- A cable sheath, Ø26, leaves a robot's cast turret through a window. This part closes the window round it.
- Datum: the window's centre. The window is 63 mm long and 59 mm high, in a flat cast face.
- Two M6 threads, 12 mm deep, lie 42 mm to the left and right of the centre.
- The sheath passes through the centre in a rubber grommet made for a 40 mm hole in a 3 mm wall; its rim is Ø52.
- The flat face reaches 20 mm past the window at its ends and 10 mm above and below.
- The only load is the sheath's tug as the turret turns.
- Dust and occasional splashes; the space behind need not be tight.
- 120 a year.

This is a cover with one hole, so a flat laser-cut plate is enough. S235 takes the paint, and the tug of one sheath asks for no better steel.

The grommet fixes two sizes: a 40 mm hole and 3 mm of thickness. A thicker plate would not fit its groove.

The outline is 104 × 80 mm with 8 mm corners. It overlaps the window by about 20 mm at the ends, where the screws sit, and by 10 mm above and below, which uses the flat face without overhanging it.

Two 6.6 mm holes, 84 mm apart, take the M6 screws. Their heads end 11 mm from the grommet's rim, so it can be pressed in or levered out with the plate in place. There is no gasket, as the space behind is open anyway.

The model, in OpenSCAD:

```openscad
// Lead plate.

$fn = 96;

eps = 0.01;

clearance_m6 = 6.6;  // ISO 273, medium
grommet_hole = 40;
sheet = 3;
lead_plate = [104, 80];
corner_radius = 8;
lead_plate_screws = [[-42, 0], [42, 0]];

module oblong(size, radius) {
    offset(r = radius)
        square([size.x - 2 * radius, size.y - 2 * radius], center = true);
}

module hole(d) {
    translate([0, 0, -eps])
        cylinder(d = d, h = sheet + 2 * eps);
}

difference() {
    linear_extrude(height = sheet)
        oblong(lead_plate, corner_radius);

    for (p = lead_plate_screws)
        translate(p)
            hole(clearance_m6);

    hole(grommet_hole);
}
```
